- Sets an infrared receiver and an infrared emitter side by side, both looking down from a hovering toy. The emitter's light must reach the receiver only as an echo.
- Datum: the toy's centre line, and z = 0 at its feet.
- Receiver: 4.6 mm round, 6.8 mm long, at (-4, -14.7), lens tip at z 0.8. Three legs, 0.45 mm square and 1.27 mm apart in a row along x, go up.
- Emitter: 3 mm round, 5.2 mm long, with a 3.8 x 1 mm flange at its back, at (5.2, -14.4). Two legs go up.
- Circuit board above: underside at z 16.9.
- A 1.4 mm screw comes down through the board at (0.9, -15.2) into a post whose top is at z 13.5.
- Pod floor: z 3.6 to 4.6, with a 4.9 mm hole under each device. The pod's inner wall is at radius 18.3 low down and 18.5 at the board.
- The receiver's tip is only 0.8 mm above the feet, so a rough landing on uneven ground can hit it (42 g toy). Its solder joints must not take the blow.
- 300,000 a year.

Two black tubes, shut at the top by the board, keep the light apart. I mould them in PP as one piece, with walls of about 0.8 mm, parted at the face that lies on the board. The PP is coloured with carbon black, as many black dyes let infrared through. Bare glass-epoxy lets it through too, so the board needs a layer of copper over both tubes.

The emitter drops in from above until its flange stops on a shoulder. Its lens then lies 1 mm inside the tube, whose 4.6 mm nose enters the floor's hole. The receiver goes in from below, 2.2 mm deep, and its back meets a roof with a slot for the legs. Both bores are 0.05 mm under size, so the devices stay put until they are soldered.

The roof is there for landings. A blow on the receiver goes into the roof, up the tube and through a bridge to the screw and its post, provided that the legs give way first. Straight legs wouldn't: between receiver and board they are 9.3 mm free, and in steel the three are about six times as stiff as the PP tube (13,000 against 2,200 N/mm). A straight leg passes on up to 60 N before it yields, and its joint holds only about 35 N. So I ask the receiver's designer to have the legs bowed 1 mm sideways, along y, in a shallow V between z 11 and 16. A leg so bowed yields at about 14 N and leaves the rest to the roof. The bow threads through the slot before the receiver enters its bore: the V's sides lean 0.4 mm per mm, so in the 0.8 mm roof a leg takes up 0.8 mm of the slot's 1 mm. Above the roof, the bow stays about 0.3 mm clear of the tube. The bridge fills the 3.4 mm between post and board, so the screw clamps it. It is 3.4 mm wide, with a 1.6 mm hole.

The part in build123d (millimetres):

```python
"""Optics holder. Two black tubes, which the board shuts at the top, keep the down emitter's light from the receiver and set both square.
The receiver's back lies on a roof; with its legs bowed to yield first, a blow on it passes through the bridge into the front screw and its post"""

from math import radians, tan
from build123d import *

FLOOR_WALL = 1.0
DRAFT = 1.0
SCREW_HOLE_D = 1.6
LEAD_IN = 0.3
POD_BOTTOM = 3.6
FLOOR = POD_BOTTOM + FLOOR_WALL
CELL_T = 8
PAD_T = 1
CELL_Z = FLOOR + PAD_T
SWELLING, PARTS_H = 1, 1.3  # free room over the upper pad, for a thick cell that swells by 8%; the parts under the board
BOARD_Z = CELL_Z + CELL_T + PAD_T + SWELLING + PARTS_H
FRONT_SCREW = (0.9, -15.2)
RECEIVER_AT, RECEIVER_D, RECEIVER_TIP = (-4, -14.7), 4.6, 0.8
LED_D = 3
LED_FLANGE_D = 3.8
LED_L = 5.2
LED_FLANGE_H = 1
RECEIVER_PITCH = 1.27
RECEIVER_L = 6.8
DOWN_EMITTER_AT, EMITTER_RECESS = (5.2, -14.4), 1  # its lens lies this far inside the holder
HOLDER_WALL = 0.8
HOLDER_GRIP = 0.05
HOLDER_SEAT = 2.2
HOLDER_BRIDGE, HOLDER_BRIDGE_W = 3.4, 3.4
UP = (Align.CENTER, Align.CENTER, Align.MIN)
DOWN = (Align.CENTER, Align.CENTER, Align.MAX)


def lean(height, angle=DRAFT):
    """How far a drafted wall leans over a height."""
    return height * tan(radians(angle))


RECEIVER_Z = RECEIVER_TIP + RECEIVER_L
DOWN_EMITTER_Z = POD_BOTTOM + EMITTER_RECESS + LED_L


def holder_tubes():
    """Place, and half section, of the outside of the receiver's tube and of the emitter's."""
    wide, narrow, neck = RECEIVER_D / 2 + HOLDER_WALL, LED_FLANGE_D / 2 + HOLDER_WALL, LED_D / 2 + HOLDER_WALL
    mouth, step = RECEIVER_Z - HOLDER_SEAT, DOWN_EMITTER_Z - LED_FLANGE_H - HOLDER_WALL
    grown = lambda z: lean(BOARD_Z - z, DRAFT / 2)
    return [(RECEIVER_AT, [(0, mouth), (wide - 0.1, mouth), (wide - 0.1 + grown(mouth), BOARD_Z), (0, BOARD_Z)]),
            (DOWN_EMITTER_AT, [(0, POD_BOTTOM), (neck - LEAD_IN, POD_BOTTOM), (neck - 0.05, POD_BOTTOM + LEAD_IN), (neck, step), (narrow, step + 0.4),
                               (narrow + grown(step), BOARD_Z), (0, BOARD_Z)])]


def spun(at, outline):
    """A half section, revolved about the upright at a place."""
    with BuildPart() as body:
        with BuildSketch(Plane.XZ):
            Polygon(*outline, align=None)
        revolve(axis=Axis.Z)
    return Pos(at) * body.part


def holder_upper_room():
    """What opens toward the board: the room over the receiver's roof, the emitter's seat, and the screw's hole."""
    roof, seat = RECEIVER_Z + HOLDER_WALL, DOWN_EMITTER_Z - LED_FLANGE_H
    room, flange, body = RECEIVER_D / 2 - 0.1, LED_FLANGE_D / 2 + 0.05, (LED_D - HOLDER_GRIP) / 2
    grown = lambda z: lean(BOARD_Z - z, DRAFT / 2)
    with BuildPart() as rooms:
        add(spun(RECEIVER_AT, [(0, roof), (room, roof), (room + grown(roof), BOARD_Z), (0, BOARD_Z)]))
        add(spun(DOWN_EMITTER_AT, [(0, POD_BOTTOM), (body, POD_BOTTOM), (body, seat - 0.15), (body + 0.15, seat), (flange, seat), (flange + grown(seat), BOARD_Z), (0, BOARD_Z)]))
        with Locations((*RECEIVER_AT, RECEIVER_Z)):
            Box(2 * RECEIVER_PITCH + 0.9, 1, HOLDER_WALL, align=UP)
        with Locations((*FRONT_SCREW, BOARD_Z)):
            Cylinder(SCREW_HOLE_D / 2, HOLDER_BRIDGE, align=DOWN)
    return rooms.part


mouth, bore = RECEIVER_Z - HOLDER_SEAT, (RECEIVER_D - HOLDER_GRIP) / 2
tubes, room = [spun(at, outline) for at, outline in holder_tubes()], holder_upper_room()
seat = spun(RECEIVER_AT, [(0, mouth), (bore + 0.15, mouth), (bore, mouth + LEAD_IN), (bore, RECEIVER_Z), (0, RECEIVER_Z)])
with BuildPart() as holder:
    add(tubes)
    with BuildSketch(Plane.XY.offset(BOARD_Z)):
        for at in (RECEIVER_AT, DOWN_EMITTER_AT):
            SlotCenterPoint(tuple((a + b) / 2 for a, b in zip(at, FRONT_SCREW)), at, HOLDER_BRIDGE_W)
    extrude(amount=-HOLDER_BRIDGE, taper=DRAFT / 2)
    add([room, seat], mode=Mode.SUBTRACT)

result = holder.part
```
